Inside a column, an upright motor drives a screw by a toothed belt, and its mount must also let the belt be tightened. Datum is the motor's axis and its lower mounting face. The motor weighs 1.1 kg, is 54 mm across, and has a pilot of 22 × 2 mm and four M4 threads on a 40 mm circle at 45° to the belt. Its pulley, 23 mm across, hangs from 10 to 30 mm below the face. The column's flat web is 32 mm to the left, with two M5 threads 41 mm down, 10 mm to each side along the belt's direction. A cover closes the column 34 mm to the right, and comes off for service. Behind it a fixed cover stays, 33 mm to the right: it closes the side away from the driven screw, and ends 1 mm short of the motor's axis. The belt pulls with about 45 N. Yearly quantity is 300.

The motor's face is level and the web upright, so an angle is the natural shape, and one bend makes it. I cut it from 3 mm 5052 by laser and bend it with a 3 mm inside radius, which this alloy takes without cracking. Milling it from solid would cost more and gain nothing at these loads.

The level leg is 40 mm wide and ends 28 mm to the right of the axis, clear of the cover. Its 22.4 mm hole takes the pilot, and four 4.5 mm holes the M4 screws.

The upright leg goes down 52 mm. That puts the M5 screws 11 mm below the pulley's end, where a key from the open side reaches them under the pulley. The one away from the driven screw lies 9 mm behind the fixed cover's edge, and takes a ball-ended key, tilted by about 12°. Their holes are slots, 4 mm longer than wide and along the belt's direction, so the motor shifts by 2 mm each way. Belt tension is set there, and the two clamped screws hold it.

CAD program (CadQuery, mm):

```python
"""Motor mount."""

import cadquery as cq

STAINLESS = 1.2  # sheet of the column's covers
CLEAR = {1.6: 1.8, 3: 3.4, 4: 4.5, 5: 5.5, 6: 6.6}
DRIVE_COVER_X = (231.5, 305)
WEB_X = (DRIVE_COVER_X[0] + STAINLESS, 239)
SCREW_X = 271
TO_WEB = WEB_X[1] - SCREW_X
MOTOR_PILOT = 22
MOTOR_PCD = 40
MOUNT_T, MOUNT_HALF, MOUNT_BOTTOM, MOUNT_SCREW_Y, MOUNT_SCREW_Z = 3, 20, -52, (-10, 10), -41


def make_motor_mount():
    edge = TO_WEB + 2 * MOUNT_T
    mount = (
        cq.Workplane("XZ")
        .moveTo(28, 0)
        .lineTo(edge, 0)
        .tangentArcPoint((TO_WEB, -2 * MOUNT_T), relative=False)
        .lineTo(TO_WEB, MOUNT_BOTTOM)
        .lineTo(TO_WEB + MOUNT_T, MOUNT_BOTTOM)
        .lineTo(TO_WEB + MOUNT_T, -2 * MOUNT_T)
        .tangentArcPoint((edge, -MOUNT_T), relative=False)
        .lineTo(28, -MOUNT_T)
        .close()
        .extrude(MOUNT_HALF, both=True)
        .edges("|Z and >X")
        .fillet(8)
    )
    mount = (
        mount.faces(">Z")
        .workplane(origin=(0, 0, 0))
        .hole(MOTOR_PILOT + 0.4, MOUNT_T)
        .polarArray(MOTOR_PCD / 2, 45, 360, 4)
        .hole(CLEAR[4], MOUNT_T)
    )
    slots = (
        cq.Workplane("YZ", origin=(TO_WEB, 0, 0))
        .pushPoints([(y, MOUNT_SCREW_Z) for y in MOUNT_SCREW_Y])
        .slot2D(4 + CLEAR[5], CLEAR[5])  # the belt is tightened here
        .extrude(MOUNT_T)
    )
    return mount.cut(slots)


result = make_motor_mount()
```
